- Insulates a motor's winding from the iron of one stator slot.
- Datum: motor axis, slot along +X.
- Slot: 150 mm long, between two 9 mm teeth 30° apart. Its roof is at x = 33.2 mm with a 4 mm mouth; its floor is two flats, each square to its tooth and 46.2 mm out along it, which meet at x = 47.8 mm. All three floor corners are R1.
- Plastic end plates, 3 mm thick with the same opening, cover both stack ends. Small stops stand over their outer faces.
- A strip 7.7 mm wide and 0.8 mm thick later closes the mouth from the winding side.
- Wire drags along it during winding. 300 V bus; up to 150 °C; set in resin.
- At least 2.5 mm of creepage from wire to iron.
- 4,800 a year.

Thickness here is taken from the copper, so the liner is only 0.25 mm: PET film faced on both sides with aramid paper, a class H laminate. It is cut on a steel-rule die and folded hot to the slot's shape.

It is 155.6 mm long. Each end stands 2.8 mm beyond the iron, inside the end plate, so the path round the edge is about 3 mm. The remaining 0.2 mm at each end lets the plates seat, and their stops keep the wire from dragging the liner out.

At the mouth, both edges turn in under the tooth tips as lips 2.2 mm wide. The closing strip lies on them. From the strip's edge the path to iron is 1.85 + 0.8 + 0.25 = 2.9 mm.

The part in build123d (millimetres):

```python
"""Slot liner."""

from math import cos, hypot, radians, sin, tan
from build123d import *

TEETH, SHEET_T, SHEETS = 12, 0.5, 300
STACK_L = SHEETS * SHEET_T
TOOTH_W, TOOTH_ROOT = 9, 46.2
SLOT_MOUTH, SLOT_ROOF, SLOT_R = 4, 33.2, 1  # the mouth, and a lane as wide between the coils, pass the winder's 3 mm needle
HALF_PITCH = 180 / TEETH
LINER_T, LINER_LIP_R, LINER_PLAY = 0.25, 0.5, 0.2
INSULATOR_T = 3
LINER_L = STACK_L + 2 * (INSULATOR_T - LINER_PLAY)  # 3 of creepage round each end


def polar(r, angle):
    return r * cos(radians(angle)), r * sin(radians(angle))


def spun(point, angle):
    """A point turned about the origin; a corner radius behind x and y is kept."""
    (c, s), (x, y, *rest) = polar(1, angle), point
    return (x * c - y * s, x * s + y * c, *rest)


def outline(corners, plane=Plane.XY):
    """A sketch through corners (x, y) or (x, y, radius)."""
    with BuildSketch(plane) as sketch:
        with BuildLine():
            Polyline([c[:2] for c in corners], close=True)
        make_face()
        for radius in sorted({c[2] for c in corners if len(c) > 2}):
            spots = [c for c in corners if c[2:] == (radius,)]
            fillet([v for v in sketch.vertices() if any(hypot(v.X - c[0], v.Y - c[1]) < 1e-4 for c in spots)], radius)
    return sketch.sketch


def slot_floor(inset=0):
    """The three corners at the bottom of a slot that lies along +X."""
    x, y = spun((TOOTH_ROOT - inset, TOOTH_W / 2 + inset), -HALF_PITCH)
    r = SLOT_R - inset
    return [(x, y, r), ((TOOTH_ROOT - inset) / cos(radians(HALF_PITCH)), 0, r), (x, -y, r)]


def liner_line(inset):
    """From one lip under a tooth's tip round the slot to the other."""
    x, r = SLOT_ROOF + inset, LINER_LIP_R - inset
    y = x * tan(radians(HALF_PITCH)) - (TOOTH_W / 2 + inset) / cos(radians(HALF_PITCH))
    return [(x, -SLOT_MOUTH / 2), (x, -y, r), *slot_floor(inset), (x, y, r), (x, SLOT_MOUTH / 2)]


with BuildPart() as liner:
    extrude(outline(liner_line(0) + liner_line(LINER_T)[::-1]), LINER_L, dir=(0, 0, 1))

result = liner.part
```
